Needed: the partition between dirty and clean air in a sweeper's filter chamber, one per machine, 2,000 a year.

Positions are from the centre line (x) and the floor (z).
- A filter cartridge, 344 × 134 mm, centred on z 475, seals against the rear face, the dirty side, with an 8 mm rim. It weighs 1.3 kg.
- Two M5 thumb screws at x ±183, z 475 draw the filter on from behind. They are undone often, by hand, with no access to the front.
- The partition closes a welded steel chamber: a ceiling at z 548, a sill with its top at z 403, and side walls with outer faces at x ±200.
- The joints must be airtight at 1,000 Pa.
- A plastic duct is sealed to the front face, out to x ±203 and down to z 406.
- Air flow is 550 m³/h, and the passage should add little resistance.

Airtight joints to a steel chamber ask for a weldable sheet: 2 mm S235, laser cut, welded all round and powder coated with the chamber.

The sheet is 408 × 145 mm. It fills the height from sill to ceiling and stands 4 mm proud of each side wall, which gives the weld a corner to lie in and the duct's rim a seat.

The window is 328 × 118 mm, the filter's size less its 8 mm rim on every side. It is as large as the gasket allows. The air passes at 0.153 / 0.0387 = 4 m/s.

The screws need threads that stay put without a spanner in front, so two 6.4 mm holes take self-clinching M5 nuts. At 1,000 Pa the air presses the filter onto the wall with only 0.344 × 0.134 × 1,000 = 46 N, so a thin sheet is enough.

CAD program (CadQuery, mm):

```python
"""Filter wall, drawn lying flat: x is from the centre line, y is the height over the floor (the brief's z), and z runs from the rear face, at 0, to the front face."""

import cadquery as cq

PLATE_T = 3
TRAY_Z = 400
SHELF_Z = 548
BOX_HALF = 200
BOX_T = 2
TRAY_TOP = TRAY_Z + PLATE_T
FILTER = (344, 134, 78)
FILTER_Z = 475
FILTER_SCREW_X = 183
FILTER_RIM = 8
CLINCH_HOLES = {4: 5.4, 5: 6.4}

filter_screws = [(FILTER_SCREW_X, FILTER_Z), (-FILTER_SCREW_X, FILTER_Z)]

window = (
    cq.Workplane("XY")
    .center(0, FILTER_Z)
    .rect(FILTER[0] - 2 * FILTER_RIM, FILTER[1] - 2 * FILTER_RIM)
    .extrude(BOX_T)
    .edges("|Z")
    .fillet(8)
)

wall = (
    cq.Workplane("XY")
    .center(0, (TRAY_TOP + SHELF_Z) / 2)
    .rect(2 * (BOX_HALF + 4), SHELF_Z - TRAY_TOP)
    .extrude(BOX_T)
    .cut(window)
    .faces(">Z")
    .workplane(origin=(0, 0, 0))
    .pushPoints(filter_screws)
    .hole(CLINCH_HOLES[5])
)

result = wall
```
